When a ratcheting prosthetic finger is bent fully, its locking lever must stay lifted until the finger is straight again. Design the small part that holds it up.

Datum is its 2 mm pin, x to the fingertip, z to the back. It sits in a hollow 8.2 mm wide, with the floor 3.8 mm below. The lever pivots at (8.0, 6.6). Its underside lies at (0.4, 5.5) when locked, and must be raised there by 0.8 to 1.4 mm, against 1.5 N. A steel track curves about (-18.2, 1.6), radius 15, with a channel 3.7 mm wide and 1.7 deep; the channel's two ends push the part in and out. A link 2 mm thick passes lengthwise on the centre plane, never lower than 2.4 mm above the pin.

A torsion spring of 2.2 mm bore and 1.1 mm length on the pin holds it back. It works once a bend, 200,000 times, perhaps unoiled. 400 a year.

The force is only 1.5 N, but it rubs on steel at every bend and may run dry, so I choose acetal. At 400 a year milling needs no mould.

Two rounded noses reach 6.8 mm above the pin and lift the lever's underside by 1.3 mm. They stand astride the link, with a 2.6 mm slot between them that leans 28° to follow it. The slot's floor is 1.55 mm above the pin, below the link's lowest edge.

A tail 2.8 mm wide runs toward the track and dips into the channel, where the ends strike it. The body is 7.8 mm wide, so the hollow's walls guide it. Below the hub only a narrow foot remains. It rocks from corner to corner on the floor and limits the swing to 38°. That is more than the work needs, so play in the finger cannot jam it.

A rebate 1.4 mm deep on one side takes the spring, and its flat carries the spring's leg.

The model, in FreeCAD:

```python
"""Pawl prop. In the middle of its swing: two noses for the lever astride the first link, a tail in the track's channel, and a foot that rocks from corner to corner."""

import math
import FreeCAD as App
import Part
from FreeCAD import Vector

THROUGH = 20  # wider than any finger
FLOOR_Z = -5.4
PROP_AT, PROP_W, PROP_TAIL_W, PROP_SWING = Vector(18.2, 0, -1.6), 7.8, 2.8, 18  # the hollow's walls guide it
PROP_HOLE, PROP_HUB, PROP_SLOT_W, PROP_SLOT_LEAN, PROP_SLOT_FLOOR = 2.1, 2, 2.6, 28, 1.55
PROP_NOSE, PROP_KNOB, PROP_TAIL, PROP_FOOT = 6.3, 0.5, (14, -7.2), 40
PROP_SPARE = 10  # swing left at each end for the links' play, so that the prop is not the finger's stop
PROP_WIRE = 0.2
PROP_COIL_D = 2.4
PROP_LEG_ANGLES = (57, -42)
PROP_REBATE = 1.4


def polar(radius, angle):
    """A point of the side view."""
    angle = math.radians(angle)
    return Vector(radius * math.cos(angle), 0, radius * math.sin(angle))


def across(knob, corners, width):
    """A profile of the side view, an arc through three points closed by way of the corners, extruded about y = 0."""
    arc = Part.Arc(*knob).toShape()
    sides = Part.makePolygon([knob[2], *corners, knob[0]])
    face = Part.Face(Part.Wire([arc] + sides.Edges))
    face.translate(Vector(0, -width / 2, 0))
    return face.extrude(Vector(0, width, 0))


nose, tail = Vector(0, 0, PROP_NOSE), polar(*PROP_TAIL) - PROP_AT
foot = (PROP_AT.z - FLOOR_Z) / math.cos(math.radians(PROP_FOOT - PROP_SWING / 2 - PROP_SPARE))

prop = across(
    [nose + polar(PROP_KNOB, angle) for angle in (0, 90, 180)],
    [Vector(-PROP_HUB, 0, 0), polar(foot, -90 - PROP_FOOT), polar(foot, -90 + PROP_FOOT), Vector(PROP_HUB, 0, 0)],
    PROP_W,
)

# the foot is as narrow as the tail
for y in (PROP_TAIL_W / 2, -PROP_TAIL_W / 2 - 10):
    prop = prop.cut(Part.makeBox(10, 10, 5 - PROP_HUB, Vector(-5, y, -5)))

# the tail's lower side leaves the knob a little past its lowest point
tail_lean = math.degrees(math.atan2(-tail.z, -tail.x))
prop = prop.fuse(across(
    [tail + polar(PROP_KNOB, angle) for angle in (90, 180, 270 + 2 * tail_lean)],
    [Vector(0, 0, -PROP_KNOB), Vector(0, 0, PROP_KNOB)],
    PROP_TAIL_W,
)).removeSplitter()

slot = Part.makeBox(THROUGH, PROP_SLOT_W, PROP_NOSE, Vector(-THROUGH / 2, -PROP_SLOT_W / 2, PROP_SLOT_FLOOR))
slot.rotate(Vector(0, 0, 0), Vector(0, 1, 0), PROP_SLOT_LEAN)
prop = prop.cut(slot)

shoulder = (PROP_COIL_D + PROP_WIRE) / 2
rebate = Part.makeBox(16, 2 * PROP_REBATE, 8, Vector(-8, PROP_W / 2 - PROP_REBATE, shoulder - 8))
rebate.rotate(Vector(0, 0, 0), Vector(0, 1, 0), -PROP_LEG_ANGLES[0])
prop = prop.cut(rebate)

prop = prop.cut(Part.makeCylinder(PROP_HOLE / 2, THROUGH, Vector(0, -THROUGH / 2, 0), Vector(0, 1, 0)))

result = prop.removeSplitter()
Part.show(result)
```
